A row of twelve needles dips into loose seed and lifts one seed each. Design the body of the tray that holds the seed; separate flat plates will close its two ends.

Datum: mid-row in x, the rear face of a fixed bar as y = 0, the top of the rubber mounts as z = 0.
- Needles: x -231 to 231, tips at y 35, z 5 when they pick up. They swing in from the front on a radius of 80 about an axis at y 57, z 82, and leave the same way with seeds of up to 4 mm.
- Four mounts with M4 threads at x ±262, y 26 and 50.
- A vibrator hangs under the middle on an M6 screw at y 39. It shakes the trough up and down by 0.25 at about 60 Hz, with 40 N.
- Brackets at the sides leave 694 between them.

Seed must keep moving to the needles and the last of it must be easy to reach. Damp shed; 300 a year.

The needles leave over the front edge, so that side must be low, and the stock of seed has to sit behind them. One folded sheet gives both.

From the front it has a lip 11 high, a flat floor 55 deep, a slope that rises 13 over the next 49, and a rear wall 18 high. The slope of about 15° sends shaken seed forward to the flat, where the needle tips end. The lip stays under the arc of a needle with a 4 mm seed on it.

It is stainless 304, 1.2 thick, laser-cut and folded: light to shake, proof against damp, and stiffened by lip and wall. The bends are rounded inside, so seed can be brushed out.

At 556 long it covers the 462 row and the mounts, and it clears the brackets by 69 a side. Four 4.5 holes meet the mounts outside the needle row, and one of 6.6 takes the vibrator.

Its lip starts 6 behind the fixed bar, so the two don't touch when it shakes.

The part in FreeCAD (millimetres):

```python
"""Trough.

x and z are as in the brief. The part's y = 0 is the outer face of its front lip, 6 behind the fixed bar's rear face.
TROUGH_Y, MOUNT_Y and VIBRATOR_Y count from a zero 354 in front of that rear face.
"""

import FreeCAD as App
import Part
from FreeCAD import Vector

SIDES = (1, -1)  # right, left
SKIN = 1.2
TROUGH_L = 556
TROUGH_Y = 360
TROUGH = [(0, 11), (0, 0), (55, 0), (104, 13), (104, 31)]  # outer face, front lip to rear lip
MOUNT_X = 262
MOUNT_Y = (380, 404)
VIBRATOR_Y = 393
CLEAR = {3: 3.4, 4: 4.5, 5: 5.5, 6: 6.6, 8: 9}
X = Vector(1, 0, 0)


def clearance(at, screw, depth):
    return Part.makeCylinder(CLEAR[screw] / 2, depth, at)


def folded(path, t, length):
    """A bent sheet that lies left of path, with left bends and an inside radius of one thickness."""
    points = [Vector(0, y, z) for y, z in path]
    ways = [(b - a).normalize() for a, b in zip(points, points[1:])]
    before, after = ways[:1] + ways, ways + ways[-1:]
    inner = [p + X.cross(a + b) * (t / (1 + a.dot(b))) for p, a, b in zip(points, before, after)]
    section = Part.Face(Part.makePolygon(points + inner[::-1] + points[:1]))
    section.translate(X * (-length / 2))
    sheet = section.extrude(X * length)
    for corners, radius in ((points[1:-1], 2 * t), (inner[1:-1], t)):
        bends = [e for e in sheet.Edges if any(e.CenterOfMass.distanceToPoint(c) < 0.01 for c in corners)]
        sheet = sheet.makeFillet(radius, bends)
    return sheet


trough = folded(TROUGH, SKIN, TROUGH_L)
holes = [clearance(Vector(s * MOUNT_X, y - TROUGH_Y, 0), 4, SKIN) for s in SIDES for y in MOUNT_Y]
holes.append(clearance(Vector(0, VIBRATOR_Y - TROUGH_Y, 0), 6, SKIN))
trough = trough.cut(holes)

result = trough
Part.show(result)
```
